All the rail-mounted electrical gear of a workcell, about 6 kg, hangs on one upright plate in a closed compartment 523 mm high. Taking the plate's centre as datum, it is held by two posts with M5 threads at (±270, ±215) mm. Two top-hat rails, 640 mm long, lie at y 135 and −45, each fixed by M4 screws at x 0 and ±220. A valve takes M4 screws at (90, −170) and (150, −170). A small circuit board stands off on four M3 points, 72 × 52 mm apart round (−90, −170). An earth stud sits at (330, −170), and the plate itself must conduct. The gear is wired outside the cell and then slid in as a unit. One hundred a year.

Bare galvanised sheet suits this job: it resists rust in a dry compartment and conducts to the earth stud without any masking, which a painted plate would need. I laser-cut it from 2 mm DX51D, with no folds, so it slides in flat.

At 720 × 470 mm it reaches 40 mm past the rails at each end and leaves about 26 mm above and below for getting it in. The corners are rounded 5 mm. The laser leaves sharp edges, and hands carry the wired plate by its outline, about 12 kg with its rails, gear and valve. So the outline has a 0.3 mm edge break on both sides; the holes for clinch nuts, standoffs and stud stay sharp.

- Four 6.6 mm holes over the M5 threads give 0.8 mm of play each way to find the welded posts.
- Eight 5.4 mm holes take M4 clinch nuts for rails and valve. Nobody has to hold a nut behind the plate.
- Four 4.2 mm holes take the board's M3 standoffs.
- One 5 mm hole takes the earth stud.

CAD program (FreeCAD, mm):

```python
"""Backplate."""

import FreeCAD as App
import Part
from FreeCAD import Vector

HEAVY_SHEET = 2
EDGE_BREAK = 0.3  # on both sides of the outline, by which hands carry the wired plate
EARTH_STUD = (5, 16)
CROSS_Y = 270
BACKPLATE = (720, 470)
BACKPLATE_SCREWS = (2 * CROSS_Y, 430)
DIN_Y = (135, -45)
DIN_SCREWS = 440
OUTPUT_BOARD = (80, 60)
OUTPUT_AT = (-90, -170)
BOARD_INSET = 4
VALVE_AT, VALVE_SCREWS = (120, -170), 60
CLEAR = {3: 3.4, 4: 4.5, 5: 5.5, 6: 6.6, 8: 9, 10: 11}  # ISO 273 medium
CLINCH_HOLE = {3: 4.2, 4: 5.4, 5: 6.4, 6: 8.7}


def grid(x, y, at=(0, 0)):
    """The four corners of a rectangle."""
    return [(at[0] + i * x / 2, at[1] + j * y / 2) for i in (-1, 1) for j in (-1, 1)]


def pair(x=0, y=0, at=(0, 0)):
    return [(at[0] + i * x / 2, at[1] + i * y / 2) for i in (-1, 1)]


def moved(points, by):
    return [(x + by[0], y + by[1]) for x, y in points]


def block(size, z0, z1, r):
    """Extrudes a rectangle with corners of radius r."""
    box = Part.makeBox(size[0], size[1], z1 - z0, Vector(-size[0] / 2, -size[1] / 2, z0))
    corners = [e for e in box.Edges if abs(e.Vertexes[0].Z - e.Vertexes[-1].Z) > (z1 - z0) / 2]
    return box.makeFillet(r, corners)


def hole(shape, d, z0, z1, at):
    return shape.cut([Part.makeCylinder(d / 2, z1 - z0, Vector(x, y, z0)) for x, y in at])


OUTPUT_HOLES = grid(OUTPUT_BOARD[0] - 2 * BOARD_INSET, OUTPUT_BOARD[1] - 2 * BOARD_INSET)
DIN_HOLES = [(i * DIN_SCREWS / 2, y) for i in (-1, 0, 1) for y in DIN_Y]
BACKPLATE_NUTS = DIN_HOLES + pair(VALVE_SCREWS, 0, VALVE_AT)
EARTH_AT = (330, -170)

plate = block(BACKPLATE, 0, HEAVY_SHEET, r=5)
outline = [e for e in plate.Edges if e.BoundBox.ZLength < HEAVY_SHEET / 2]
plate = plate.makeChamfer(EDGE_BREAK, outline)  # before the holes, as nuts, standoffs and stud need theirs sharp
plate = hole(plate, CLEAR[6], 0, HEAVY_SHEET, grid(*BACKPLATE_SCREWS))
plate = hole(plate, CLINCH_HOLE[4], 0, HEAVY_SHEET, BACKPLATE_NUTS)
plate = hole(plate, CLINCH_HOLE[3], 0, HEAVY_SHEET, moved(OUTPUT_HOLES, OUTPUT_AT))
plate = hole(plate, EARTH_STUD[0], 0, HEAVY_SHEET, [EARTH_AT])

result = plate
Part.show(result)
```
